A linear actuator's push rod slides through a bearing in its front cap. Design that bearing. Positions are from the cap's rear joint face.

- Rod: 29.95 mm, polished stainless steel, 9 to 11 mm/s, no rotation.
- Side load about 400 N at full stroke, from pin friction and the actuator's own weight.
- Cap: a 40 mm bore, 15.2 mm deep, with a 0.5 mm lead-in at its mouth, ending at a step to a 38 mm seal groove. The seal has to be kept in its groove.
- Tube: starts 0.8 mm behind the joint face, with four rails on a 40.3 mm circle. The cap has no other means of centring on the tube.
- The travelling nut can come within 1.7 mm of the tube's front end, inside it.
- A wiper seal in front keeps water and dirt out. 30,000 a year.

One plain ring can do three jobs here: carry the rod, shut the seal in its groove and centre the cap. I press and sinter it in bronze, whose pores hold lubricant, and size it inside and out; a plain ring with an even 5 mm wall suits the press.

The bore is 30.05 mm, 0.1 mm over the rod. The outside is 40.08 mm, a press fit in the cap's 40 mm bore. Pressing the ring in closes its own bore a little: if the cap didn't give at all, that would take about 0.08 mm and leave the rod 0.02 mm. The cap does give, so the rod keeps more than that and runs free.

The length is 17.5 mm. Of this, 15.2 mm fills the cap's bore, 0.8 mm bridges the joint and 1.5 mm enters the tube's rails, where 0.22 mm of play centres the cap. That leaves about 0.2 mm to the nut at its nearest. The side load gives 400 / (30 x 17.5) = 0.8 MPa, which is low for bronze.

CAD program (CadQuery, mm):

```python
"""Rod bush.

z = 0 is its front end, at the step to the seal groove, 15.2 mm in front of the cap's joint face; z points to the rear.
"""

import cadquery as cq

ROD_BUSH_BORE = 30.05
ROD_BUSH_SEAT = 40
ROD_BUSH_L = 17.5
ROD_BUSH_D = ROD_BUSH_SEAT + 0.08

result = (
    cq.Workplane("XY")
    .circle(ROD_BUSH_D / 2)
    .circle(ROD_BUSH_BORE / 2)
    .extrude(ROD_BUSH_L)
)
```
